On our welding robot a harness, a welding cable and a gas hose climb the lower arm and then hang in free loops to the elbow. Design the part that grips them at the head of the arm, where the loops begin.

Take the elbow axis as zero, x to the rear and z up. The arm offers a milled pad with two M8 threads at x 44 and 76, z −78. The lines pass square through the part in split glands, which have to sit where the loops were laid out: M32×1.5 at (82.3, 47.5), M25×1.5 at (94.8, 6.6) and M16×1.5 at (90.8, −27.8). Their hexagons are 36, 30 and 20 across flats. The elbow swings through 350° and tugs at the lines at every move. 800 a year.

Everything lies in one plane parallel to the pad, so a flat plate does the job: S235, 5 mm thick, laser cut, tapped and powder coated. The glands screw into the plate itself. At 1.5 mm pitch, 5 mm gives a little over three turns, and no lock nuts are needed on the side where the elbow passes.

The outline is drawn tight round four circles: 12 mm radius at each M8 hole, 22 round the M25 thread and 24 round the M32. That leaves 9.5 and 8 mm of metal outside those two threads, and each hexagon seats fully. The M16 thread falls inside the straight edge between the rear M8 hole's circle and the M25's, with 6.4 mm beside it, so it needs no lobe of its own. Two 9 mm holes take the M8 screws, and because there are two, the tug of the lines can't swing the plate round.

The part in CadQuery (millimetres):

```python
"""Supply holder, drawn with the arm upright from the shoulder axis: the elbow axis, the brief's zero, lies at z = 580. The plate bears on the pad at y = 160."""

import math
import cadquery as cq

ARM_LENGTH = 580  # shoulder axis to elbow axis
CLEARANCE = {3: 3.4, 4: 4.5, 5: 5.5, 6: 6.6, 8: 9, 10: 11, 12: 13.5, 16: 18}


def polar(r, angle, centre=(0, 0)):
    return centre[0] + r * math.cos(math.radians(angle)), centre[1] + r * math.sin(math.radians(angle))


def corners(circles):
    """For each of the circles (u, v, r), taken anticlockwise: its radius and the angles at which the outline meets and leaves it."""
    normals = [
        math.degrees(math.atan2(b[1] - a[1], b[0] - a[0]) - math.acos((a[2] - b[2]) / math.dist(a[:2], b[:2])))
        for a, b in zip(circles, (*circles[1:], circles[0]))
    ]
    return [(c[:2], c[2], normals[k - 1], normals[k - 1] + (normals[k] - normals[k - 1]) % 360) for k, c in enumerate(circles)]


def outline(workplane, circles):
    """The wire of arcs and tangents round circles (u, v, r)."""
    for k, (centre, r, a0, a1) in enumerate(corners(circles)):
        start, middle, end = (polar(r, a, centre) for a in (a0, (a0 + a1) / 2, a1))
        workplane = workplane.lineTo(*start) if k else workplane.moveTo(*start)
        workplane = workplane.threePointArc(middle, end)
    return workplane.close()


SUPPLIES = (32, 25, 16)  # gland threads of the harness, the welding cable and the gas hose
HOLDER_PAD, HOLDER_SHEET = 160, 5
HOLDER_SCREW = 8
HOLDER_SCREWS = ((44, 502), (76, 502))
HOLDER_GLANDS = tuple((*polar(95, angle, (0, ARM_LENGTH)), thread) for thread, angle in zip(SUPPLIES, (30, 4, -17)))

HOLDER = (
    *[(*spot, 12) for spot in HOLDER_SCREWS],
    (*HOLDER_GLANDS[1][:2], 22),
    (*HOLDER_GLANDS[0][:2], 24),
)

profile = (
    outline(cq.Workplane("XZ", origin=(0, HOLDER_PAD, 0)), HOLDER)
    .pushPoints(HOLDER_SCREWS)
    .circle(CLEARANCE[HOLDER_SCREW] / 2)
)
for x, z, thread in HOLDER_GLANDS:
    profile = profile.pushPoints([(x, z)]).circle(thread / 2)

result = profile.extrude(-HOLDER_SHEET)
```
